A small motor in a toy car drives its gear train through this first gear, at up to 13,000 rpm and 2.5 mN m. Distances are along the motor shaft from the car's middle plane: the 2 mm knurled shaft ends at 0.8 mm, and the motor's boss begins at 8.2 mm. The mating gear is nylon, module 0.5, with 28 teeth and a 20 degree pressure angle, its profile shifted by −0.25; its teeth are thinned by 0.1 mm for backlash and run from 1.4 to 3.9 mm. Its axis is 8.92 mm away at rest; under load the play in the bores opens this by 0.13 to 0.19 mm. The stage must reduce 3.5:1. The gear must hold on the shaft without glue, key or screw; a bench press with a flat anvil is at hand. 400,000 are needed a year.

A reduction of 3.5 from 28 teeth fixes eight teeth. With so few, the profile is shifted outward by 0.25 to thicken the roots. I mould it in acetal, which runs well against nylon and is stiff enough for a press fit.

The difficulty is the rim: the root circle has a 1.5 mm radius and the bore nearly 1 mm, so only about 0.5 mm of plastic lies under the teeth. A press fit there alone would be weak. A plain collar, 5.4 mm across and 2.8 mm long, therefore stands beside the teeth and adds a firm grip in a 1.7 mm wall. The rim is still stretched by 0.06 / 1.94 = 3%, so cracking there is to be tested.

The bore is 1.94 mm for the 2 mm shaft and runs right through, with a lead-in at the collar. The anvil can then stop gear and shaft flush at 0.8 mm. The teeth are 4 mm long and overlap the mating gear on both sides, so its end float never narrows the contact.

The part in CadQuery (millimetres):

```python
"""Pinion."""

import math
import cadquery as cq

DRAFT = 1  # degrees
MODULE, PRESSURE_ANGLE, SHIFT = 0.5, 20, 0.25
TEETH = [(8, 28), (10, 30), (10, 30)]  # pinion and wheel of each stage from the motor: 31.5 to 1
PINION_Y, PINION_BORE, PINION_COLLAR = (0.8, 4.8, 7.6), 1.94, 5.4  # teeth, collar, end; pressed on the motor's knurl until an anvil stops it flush
LEAD = 0.2


def teeth(count, z0, z1):
    """A spur gear whose flanks are arcs through the involute. A pinion is shifted out and has a gap on +x."""
    angle = math.radians(PRESSURE_ANGLE)
    pitch = MODULE * count / 2
    base, root, tip = pitch * math.cos(angle), pitch + MODULE * (SHIFT - 1.25), pitch + MODULE * (SHIFT + 1)
    middle = (base + tip) / 2

    def involute(r):
        a = math.acos(min(base / r, 1))
        return math.tan(a) - a

    def half(r):
        return MODULE * (math.pi / 2 + 2 * SHIFT * math.tan(angle)) / (2 * pitch) + involute(pitch) - involute(r)

    def at(r, side, k):
        a = 2 * math.pi * (k + 0.5) / count + side * half(r)
        return r * math.cos(a), r * math.sin(a)

    profile = cq.Workplane("XY", origin=(0, 0, z0)).moveTo(*at(root, 1, -1))
    for k in range(count):
        profile = (
            profile.lineTo(*at(root, -1, k))
            .lineTo(*at(base, -1, k))
            .threePointArc(at(middle, -1, k), at(tip, -1, k))
            .lineTo(*at(tip, 1, k))
            .threePointArc(at(middle, 1, k), at(base, 1, k))
            .lineTo(*at(root, 1, k))
        )
    return profile.close().extrude(z1 - z0)


start, collar, end = PINION_Y
result = (
    teeth(TEETH[0][0], start, collar)
    .union(
        cq.Workplane("XY", origin=(0, 0, collar))
        .circle(PINION_COLLAR / 2)
        .extrude(end - collar, taper=DRAFT)
    )
    .faces(">Z")
    .workplane(origin=(0, 0, end))
    .cskHole(PINION_BORE, PINION_BORE + 2 * LEAD, 90)
)
```
